Staff push a 102 kg sweeping robot by this part when its drives are off, and someone may lean on the middle of the grip with 500 N. Its supports are two upright faces, each 244 mm from the machine's middle, with two M8 bolts 42 mm apart on a line that rises 9 degrees to the rear; from the front bolt, a raised console reaches 178 mm back and 25 mm up, its flat rim ends 196 mm back at the bolt's height, and the cover behind it has fallen to 24 mm below the bolt at 233 mm back. Fingers in gloves need 30 mm all round the grip, which should not stand out behind the machine's tail, 254 mm back; the yearly need is 2,400.

One bent tube gives both arms and the grip without a weld. It is S235, 32 x 2 mm, with both corners bent to a 130 mm radius, and powder coated.

The arms run along the bolts' 9 degree line, which lifts the grip until about 35 mm stay free between its straight part and the cover. Half way round each bend only about 25 mm are left, too little for gloves, so hands belong on the straight 260 mm, which has room for both. The grip's back ends some 5 mm short of the machine's tail.

Leaning puts 250 N on each arm, 194 mm behind the rear bolt. That is 48.5 N m on a section modulus of about 1,290 mm³ at the holes, or 38 MPa. The holes lie at mid-height, where this bending hardly stresses the tube.

The outer wall has 14 mm holes that let the bolt heads in, and the inner wall has 9 mm holes. Each bolt therefore clamps the inner wall only and doesn't squeeze the tube together. Its flat head bears on the hollow wall at two edges, so tightening does press that wall flatter under the head, by up to 1.4 mm; at mid-height this hardly weakens the tube against leaning.

The part in CadQuery (millimetres):

```python
"""Handle. Drawn level, with x = 0 in the machine's middle and y running back from the tube's ends.

The front bolts are at y = 30. On the machine the arms rise 9 degrees to the rear.
"""

import cadquery as cq

HANDLE_X = 260
HANDLE_L = 266
HANDLE_R = 130
HANDLE_D = 32
HANDLE_WALL = 2
HANDLE_BOLTS = (30, 72)  # from the tube's end
SIDES = (1, -1)

CLEARANCE = {3: 3.4, 3.5: 4, 4: 4.5, 5: 5.5, 6: 6.6, 8: 9}  # ISO 273, medium
HANDLE_ACCESS_D = 14

bolts = [(y, 0) for y in HANDLE_BOLTS]

path = (
    cq.Workplane("XY")
    .moveTo(HANDLE_X, 0)
    .lineTo(HANDLE_X, HANDLE_L - HANDLE_R)
    .tangentArcPoint((HANDLE_X - HANDLE_R, HANDLE_L), relative=False)
    .lineTo(-HANDLE_X + HANDLE_R, HANDLE_L)
    .tangentArcPoint((-HANDLE_X, HANDLE_L - HANDLE_R), relative=False)
    .lineTo(-HANDLE_X, 0)
)
handle = (
    cq.Workplane("XZ", origin=(HANDLE_X, 0, 0))
    .circle(HANDLE_D / 2)
    .circle(HANDLE_D / 2 - HANDLE_WALL)
    .sweep(path)
)

handle = handle.cut(
    cq.Workplane("YZ")
    .pushPoints(bolts)
    .circle(CLEARANCE[8] / 2)
    .extrude(HANDLE_X + HANDLE_D / 2 + 1, both=True)
)
for s in SIDES:
    handle = handle.cut(
        cq.Workplane("YZ", origin=(s * HANDLE_X, 0, 0))
        .pushPoints(bolts)
        .circle(HANDLE_ACCESS_D / 2)
        .extrude(s * HANDLE_D)  # the bolt's head goes in here
    )

result = handle
```
